- Purpose: hold two optical sensors beside a rotating vial carousel. One sees the caps of the vials, the other counts notches in the rim.
- Datum: the carousel's axis, x forward, y toward the far side, heights from the deck the part stands on.
- Deck: an M3 thread at (−58, 133) and a 5.2 mm hole at (−42, 133). A post with a 5 mm knurled pin will be pressed through the part into that hole.
- Cap sensor: barrel 5 mm across and 16 long, at x −50, height 15.5, looking along −y.
- Notch sensor: barrel 3 mm across and 18 long, height 2.5, looking at the axis along the radius through (−50, 133).
- The well's edge is a circle of 130 mm radius; nothing may overhang it.
- Both leads leave on the far side.
- Condensation and solvent drips occur; there is no load beyond a knock.
- Output: 400 a year.

Both sensors must point correctly without adjustment, so one solid block carries both bores. It is milled from aluminium 6061-T6 and anodised black, which also cuts stray reflections.

The block is 25 mm long and 19 mm high, with a narrow ridge 7 mm higher. A 5.1 mm bore for the cap sensor runs straight through at height 15.5. The 3.1 mm bore for the notch sensor lies under it at height 2.5, turned about 21° to follow the radius.

On that slant a drill would wander off a flat back. The far side therefore has a facet square to the bore, where the drill starts.

One M3 screw, through a 3.4 mm hole, holds the block. The 5 mm hole 16 mm away takes the post's pin, which runs on into the deck and stops the block from turning. The block's nearest corner stays about 2.5 mm behind the well's edge.

The part in FreeCAD (millimetres):

```python
"""Sensor block. Its origin lies on the deck, at (-62, 133) from the carousel's axis; AXIS and SENSOR_BLOCK are places in the whole machine."""

import math
import FreeCAD as App
import Part
from FreeCAD import Vector

AXIS = (318, 157)
SENSOR_BLOCK, SENSOR_POST, SENSOR_EYE, SENSOR_SCREW = (256, 290), 20, 12, 4
VIAL_EYE_HIGH, VIAL_EYE_D, VIAL_EYE_LONG = 15.5, 5, 16  # over the deck: level with the caps
RIM_EYE_HIGH = 2.5
RIM_EYE_D = 3
CLEAR = {2: 2.4, 3: 3.4, 4: 4.5}
LEAD_IN = 0.4
UP = Vector(0, 0, 1)
NEAR = Vector(0, -1, 0)


def polar(r, angle, about=(0, 0)):
    return about[0] + r * math.cos(math.radians(angle)), about[1] + r * math.sin(math.radians(angle))


RIM_EYE_ANGLE = math.degrees(math.atan2(SENSOR_BLOCK[1] - AXIS[1], SENSOR_BLOCK[0] + SENSOR_EYE - AXIS[0]))
RIM_EYE_OUT = Vector(*polar(1, RIM_EYE_ANGLE), 0)


def drill(point, way, d, depth):
    """A hole from that point into the work; way points out of the work."""
    return Part.makeCylinder(d / 2, depth, point, -way)


def seat(point, way, d, depth):
    """A reamed or bored hole with its lead-in."""
    lead_in = Part.makeCone(d / 2 + LEAD_IN, d / 2, LEAD_IN, point, -way)
    return drill(point, way, d, depth).fuse(lead_in)


RIM_BORE_BACK, RIM_BORE_LONG = 8, 16
RIM_BORE = polar(RIM_BORE_BACK, RIM_EYE_ANGLE, (SENSOR_EYE, 0))  # where the rim sensor's bore enters the block

low, high = (polar(v, RIM_EYE_ANGLE - 90, RIM_BORE) for v in (-RIM_BORE[0] / RIM_EYE_OUT.y, 6.5))  # a facet square to that bore
corners = [Vector(*c, 0) for c in ((0, -6), (25, -6), (25, high[1]), high, low)]
block = Part.Face(Part.makePolygon(corners + corners[:1])).extrude(Vector(0, 0, 19))
block = block.makeFillet(1, [e for e in block.Edges if e.BoundBox.ZLength > 18])
block = block.fuse(Part.makeBox(5.5, 12, 7, Vector(9.5, -6, 19))).removeSplitter()

result = block.cut([
    drill(Vector(SENSOR_SCREW, 0, 19), UP, CLEAR[3], 19),
    seat(Vector(SENSOR_POST, 0, 19), UP, 5, 19),
    drill(Vector(SENSOR_EYE, -6, VIAL_EYE_HIGH), NEAR, VIAL_EYE_D + 0.1, VIAL_EYE_LONG),
    drill(Vector(*RIM_BORE, RIM_EYE_HIGH), RIM_EYE_OUT, RIM_EYE_D + 0.1, RIM_BORE_LONG),
])
Part.show(result)
```
